Locked into a cannula's hub, this adapter lets a stopcock's body roll at under 20 N mm without loosening the joint. It turns on the body's arm, which, from the rear face of its collar, has a Ø6.34 mm collar to 1.1, a Ø6.04 land at 6.3 to 7.5 and a Ø4.1 pilot to 9.75 with a 4 × 1.2 O-ring and a Ø2 outlet; behind the collar, 1.5 mm of Ø5.6 stub meets the barrel in a 0.9 mm blend. The hub, or a push-on cap, needs an ISO 80369-7 male lock: tip Ø3.925 to 3.990, 6% taper, 7.5 long, 2.1 proud; thread root Ø8, crests Ø7, two starts, pitch 2.5. The shop's cores form a pitch of 0.3 diameters at most. Expect 2 bar with 35 N of pull, 20 N sideways 1 mm behind the tip, lipids and alcohol, and 20 million a year.

If the cone turned in the hub, the joint would leak, so cone and threaded collar are one piece and all turning happens at the arm. It is injection moulded in copolyester, strong enough for the side load: 20 N × 8.4 mm on the cone's Ø4.5 root gives 19 MPa.

The core can't form a pitch of 2.5 mm at Ø8. I open the root to Ø8.2, which allows 2.46, and keep the Ø7 crests. The thread is drawn as a plain bore at its root. The cone's tip is Ø3.97 and stands 2.4 mm proud.

Inside, a Ø6.1 bore squeezes the O-ring by 16%, and a long taper from Ø6.4 leads it in. The rim is moulded open, then swaged with heat to Ø5.66 behind the collar. The pull and 6 N of pressure shear the 1.2 mm lip at 41 / (π × 6.34 × 1.2) = 1.7 MPa. Thirty-six flutes give the fingers grip.

CAD program (build123d, mm):

```python
"""Lock nut. Z is the axis, z = 0 the threaded mouth; the arm comes in from the far end, and its collar's rear face lies at z = 18."""

from build123d import *

LUER_TAPER = 0.06
MALE_TIP_D = 3.97
TIP_PROUD = 2.4
NUT_ROOT_D = 8.2
PLAY = 0.1  # a small gap
DRAFT = 0.01  # a side, for each mm of depth
EDGE, LEAD_IN = 0.3, 0.5
STUB_D = 5.6
COLLAR_L = 1.1
LAND_L = 1.2
PILOT_L = 0.8
SLEEVE_BORE = 6.4
SWIVEL_PLAY = 0.06
LIP_ROUND = 0.25
PILOT_D = 4.1
GLAND_D = 6.1
GLAND_W = 1.5
WAY_D, OUTLET_D = 2.0, 2.2
FLUTE_DEPTH, FLUTE_DRAFT, SEAM_STEP = 0.25, 0.015, 0.12
NUT_L = 19.2
NUT_D = 11.3
NUT_RIBS = 36
NUT_SEAM = 1.4
NUT_GRIP_L = 8.8
FLARE_D, WAIST_D, WAIST_END, SLEEVE_D, SLEEVE_END_D, SLEEVE_BEVEL = 10.2, 8.9, 11.7, 8.5, 7.6, 1.2
NUT_CEILING, NUT_FLOOR = 7.0, 8.2
LIP_Z = NUT_L - SLEEVE_BEVEL
GLAND_Z = NUT_FLOOR + PILOT_L
SLEEVE_RIM_D = SLEEVE_D - 2 * DRAFT * (LIP_Z - WAIST_END)


def cone_r(from_tip):
    return (MALE_TIP_D + LUER_TAPER * from_tip) / 2


def turned(*corners, axis=Axis.Z):
    """A half section revolved: corners (r, z) about Z or (x, r) about X; a third number rounds that corner."""
    with BuildPart() as solid:
        with BuildSketch(Plane.XZ) as section:
            Polygon(*[corner[:2] for corner in corners], align=None)
            for u, v, radius in (corner for corner in corners if len(corner) == 3):
                fillet(section.vertices().sort_by_distance((u, v))[0], radius)
        revolve(axis=axis)
    return solid.part


def fluted(ribs, *ends):
    """A ribbed grip between two ends (z, diameter over the ribs)."""
    with BuildPart() as grip:
        for z, d in ends:
            with BuildSketch(Plane.XY.offset(z)):
                with BuildLine():
                    for rib in range(ribs):
                        ThreePointArc([Vector(d / 2 - FLUTE_DEPTH * abs(side), 0).rotate(Axis.Z, (rib + side / 2) * 360 / ribs) for side in (-1, 0, 1)])
                make_face()
        loft(ruled=True)
    return grip.part


def seamed_grip(ribs, d, seam, length):
    """A ribbed grip that is widest at its parting seam, with a narrower band from there to the mouth."""
    band = fluted(ribs, (0, d - SEAM_STEP - 2 * FLUTE_DRAFT * seam), (seam, d - SEAM_STEP))
    return band + fluted(ribs, (seam, d), (length, d - 2 * FLUTE_DRAFT * (length - seam)))


grip, thread, bore, gland = NUT_D / 2 + PLAY, NUT_ROOT_D / 2, SLEEVE_BORE / 2, GLAND_D / 2
pilot, lip, gland_end = (PILOT_D + PLAY) / 2, (STUB_D + SWIVEL_PLAY) / 2, GLAND_Z + GLAND_W + LAND_L
with BuildPart() as nut:
    # Grip, flared waist, sleeve and swaged rim
    add(turned((0, 0), (grip, 0), (grip, NUT_GRIP_L, 0.7), (FLARE_D / 2 - EDGE, NUT_GRIP_L), (WAIST_D / 2 + PLAY, NUT_GRIP_L + 0.8, 2.0),
               (WAIST_D / 2, WAIST_END), (SLEEVE_D / 2, WAIST_END), (SLEEVE_RIM_D / 2, LIP_Z), (SLEEVE_END_D / 2, NUT_L), (0, NUT_L)))
    add(seamed_grip(NUT_RIBS, NUT_D, NUT_SEAM, NUT_L), mode=Mode.INTERSECT)
    # Luer lock thread round the male Luer cone; drawn plain at its root
    add(turned((0, 0), (thread + EDGE, 0), (thread, LEAD_IN), (thread, NUT_CEILING, EDGE), (0, NUT_CEILING)), mode=Mode.SUBTRACT)
    add(turned((0, NUT_CEILING), (cone_r(TIP_PROUD + NUT_CEILING), NUT_CEILING), (cone_r(0), -TIP_PROUD, EDGE), (0, -TIP_PROUD)))
    # Passage, the pilot's pocket, the O-ring's bore, a long lead-in, the collar's bearing and the lip behind it
    add(turned((0, -TIP_PROUD), (OUTLET_D / 2, -TIP_PROUD), (WAY_D / 2, NUT_FLOOR), (pilot, NUT_FLOOR, EDGE), (pilot, GLAND_Z, EDGE / 2), (gland, GLAND_Z, EDGE / 2),
               (gland, gland_end), (bore, LIP_Z - COLLAR_L), (bore, LIP_Z),
               (lip, LIP_Z, LIP_ROUND), (lip, NUT_L - LEAD_IN), (lip + EDGE, NUT_L), (0, NUT_L)), mode=Mode.SUBTRACT)

result = nut.part
```
